A robot's forearm has to leave its elbow joint at a right angle. This part makes the turn. The datum is the joint's output face, on its axis.

- The joint's spigot, 104 mm across, reaches 17 mm out of the part's first port, with eighteen radial M4 threads 11 mm from the port's face, one of them 3° off the even pitch. The skin there is 118 mm across.
- The forearm's centre line lies 48.7 mm behind that face, square to the joint's axis. Its port face is 64 mm from the axis. The tube's spigot is 72 mm across and 12 mm long, with twenty radial M4 threads 6 mm from the face, again one of them 3° off, and its skin is 86 mm across.
- A metal ring and a rubber band lie on the part's first collar, and a rubber band on its second. They are 3 mm thick, cover the screws and fill up to the skin.
- Power and data wires pass through from port to port.
- A brake stop puts 263 N m through both ports, without play afterwards.
- People work beside it, so no sharp edges.
- 800 a year, painted.

With the two ports this close, there is no length for a straight tube and a flange. A quarter bend fills the space and narrows from 118 to 86 mm, so it meets both skins flush and leaves no corner to knock against. Left square, the skin's edge at each port would be sharp, so a 0.5 mm chamfer breaks both, cut when the collars are milled.

The wall is 5 mm. Bending from a brake stop is highest in the small collar, with radii of 40 and 36 mm: 263,000 / 17,300 = 15 MPa, or 30 through the screw holes, which is low for A356-T6.

The collars are 4 mm thick, so that the countersunk M4 screws can pull them onto the spigots. Against twisting, the forearm port holds 20 × 3.4 kN × 0.2 × 0.036 = 490 N m by friction and the joint port about 630. A brake stop twists the joint port, but it bends the forearm port. There the tube's shoulder tips on the collar's rim, and the screws farthest from that point, 76 mm away, slip first. The squares of all twenty distances add up to 44,960 mm², so this takes 0.2 × 3.4 kN × 44,960 / 76 = 400 N m. Both ports are well above 263.

A hollow bend can't be drawn off a steel core, so it is gravity die cast on a sand core. Both collars are then milled and drilled. The throats are 88 and 56 mm wide, ample for the wires.

The part in CadQuery (millimetres):

```python
"""Elbow."""

import math
import cadquery as cq

WRIST_OFFSET = 156.3
WRIST = 106
ELBOW_FACE, ELBOW_REACH = 99, 64  # from the axis of J1, the waist joint, to the output face of J3, the elbow joint; from J3's axis to the forearm's port
CLEAR = {2: 2.4, 3: 3.4, 4: 4.5, 5: 5.5, 6: 6.6, 8: 9, 10: 11}
LEAD = 0.5
FLUSH = 0.25


class Port:
    def __init__(self, r, collar, spigot, throat, high, screw, screw_z, count, first):
        self.r, self.collar, self.spigot, self.throat, self.high = r, collar, spigot, throat, high
        self.screw, self.screw_z, self.count, self.first = screw, screw_z, count, first


MEDIUM_PORT = Port(59, 56, 52, 44, 17, screw=4, screw_z=11, count=18, first=5)
FOREARM_PORT = Port(43, 40, 36, 28, 12, screw=4, screw_z=6, count=20, first=9)
OFF_PITCH = 3  # degrees, of the first screw, so that a link goes on one way only
FOREARM_DROP = ELBOW_FACE - (WRIST_OFFSET - WRIST)  # from the output face of J3 to the forearm's centre line
ELBOW_WALL = 5
SKIN_EDGE = 0.5  # chamfer on the skin's edge at each port
UP = (0, 0, 1)


def around(count, first=0):
    return [first + 360 * k / count for k in range(count)]


def countersunk(port):
    """Takes the head of an ISO 10642 screw just under the face."""
    r, head = CLEAR[port.screw] / 2, (2.24 * port.screw + 2 * FLUSH) / 2
    end = port.spigot - 0.5
    return (
        cq.Workplane("XZ", origin=(0, 0, port.screw_z))
        .polyline([(port.collar, 0), (port.collar, head), (port.collar - (head - r), r), (end, r), (end, 0)])
        .close()
        .revolve(360, (0, 0), (1, 0))
    )


def side_plane(reach, z):
    return cq.Plane((reach, 0, z), UP, (1, 0, 0))


def port_angles(port):
    first, *others = around(port.count, port.first)
    return [first + OFF_PITCH, *others]


def collar(port):
    """The collar of a port, with its screw holes, standing on the XY plane."""
    body = (
        cq.Workplane("XZ")
        .polyline([
            (port.spigot, -1),
            (port.collar, -1),
            (port.collar, port.high - 0.3),
            (port.collar - 0.3, port.high),
            (port.spigot + LEAD, port.high),
            (port.spigot, port.high - LEAD),
        ])
        .close()
        .revolve(360, (0, 0), (0, 1))
    )
    hole = countersunk(port)
    for angle in port_angles(port):
        body = body.cut(hole.rotate((0, 0, 0), (0, 0, 1), angle))
    return body


def loft_skin(wires, ruled=False):
    """The faces of a loft without its flat ends."""
    return [face for face in cq.Solid.makeLoft(wires, ruled).Faces() if face.geomType() != "PLANE"]


def elbow_bend(inset=0):
    """A quarter bend that narrows from the output of J3 to the forearm. A short cone at each end breaks the skin's edge."""
    wide, slim = MEDIUM_PORT.r, FOREARM_PORT.r
    hoops, tips = [], []
    for angle in range(0, 91, 10):
        c, s = math.cos(math.radians(angle)), math.sin(math.radians(angle))
        centre = FOREARM_DROP + (ELBOW_REACH - FOREARM_DROP) * c * c - SKIN_EDGE
        on = cq.Plane((ELBOW_REACH - SKIN_EDGE - centre * c, 0, -SKIN_EDGE - centre * s), (c, 0.3, s), (s, 0, -c))
        r = slim + (wide - slim) * c * c - inset
        hoops.append(cq.Workplane(on).circle(r).val())
        if angle in (0, 90):
            tip = cq.Workplane(on).workplane(offset=SKIN_EDGE if angle else -SKIN_EDGE)
            tips.append(tip.circle(r - SKIN_EDGE).val())
    faces = [
        cq.Face.makeFromWires(tips[0]),
        *loft_skin([tips[0], hoops[0]], True),
        *loft_skin(hoops),
        *loft_skin([hoops[-1], tips[1]], True),
        cq.Face.makeFromWires(tips[1]),
    ]
    return cq.Workplane(obj=cq.Solid.makeSolid(cq.Shell.makeShell(faces)).fix())


ELBOW_PORTS = ((MEDIUM_PORT, cq.Plane.named("XY")), (FOREARM_PORT, side_plane(ELBOW_REACH, -FOREARM_DROP)))


def elbow_room():
    size = 200
    within = cq.Workplane(
        "XY", origin=(ELBOW_REACH - ELBOW_WALL - size / 2, 0, -ELBOW_WALL - size / 2)
    ).box(size, size, size)
    room = elbow_bend(ELBOW_WALL).intersect(within)
    for port, on in ELBOW_PORTS:
        throat = (
            cq.Workplane(on)
            .workplane(offset=-ELBOW_WALL - 1)
            .circle(port.throat)
            .extrude(ELBOW_WALL + 1 + port.high + 5)
        )
        room = room.union(throat)
    return room


piece = elbow_bend()
for port, on in ELBOW_PORTS:
    piece = piece.union(cq.Workplane(obj=collar(port).val().moved(cq.Location(on))))
piece = piece.cut(elbow_room())

result = piece
```
